- Seal the steel connector panel on the base of a robot in a wet bottling hall, to IP54.
- Opening behind the panel: 208 × 278 mm, its centre 2 mm below the panel's.
- A recess runs round the opening in the cast base, centred on the panel: 4.1 mm deep, outer size 224 × 294 mm with corners of 13 mm.
- The panel is flat, 4 mm thick and 260 × 320 mm. Eight M6 screws outside the recess pull it down until it sits on the metal.
- The recess floor is not ground or polished.
- The panel comes off for service with its cables attached, and the seal must not fall out or get lost.
- One for each robot, 300 a year.

Since the panel lands on metal, the recess alone decides how far the seal is squeezed. A soft closed-cell foam suits that: it follows an uneven floor, keeps water out of its own cells and needs little force from the screws. I use self-adhesive EPDM sheet, cut to a flat ring.

- **Thickness 6 mm.** In a recess of 4.1 mm it is squeezed by 1.9 mm, or about a third.
- **Width 6 mm.** The inner edge is 210 × 280 mm, close to the opening's; along the bottom it overhangs by 1 mm, which leaves 5 mm to seal. The outside is 222 × 292 mm, so the foam has 1 mm to spread into before the recess wall.
- **Corners** are rounded by 6 mm inside and 12 mm outside, which keeps the width even all the way round.
- **One closed ring** has no joints to leak.

The adhesive side goes on the panel, so the gasket comes away with it and returns to the same place.

The part in CadQuery (millimetres):

```python
"""Panel gasket."""

import cadquery as cq

PANEL_OPENING = (210, 280)
GASKET_WIDE = 6
GASKET_THICK = 6


def blank(wide, high, radius, thick):
    """Sheet or plate, with rounded corners."""
    return (
        cq.Workplane("XY")
        .rect(wide, high)
        .extrude(thick)
        .edges("|Z")
        .fillet(radius)
    )


opening = PANEL_OPENING

seal = blank(
    *(size + 2 * GASKET_WIDE for size in opening), 2 * GASKET_WIDE, GASKET_THICK
).cut(blank(*opening, GASKET_WIDE, GASKET_THICK))

result = seal
```
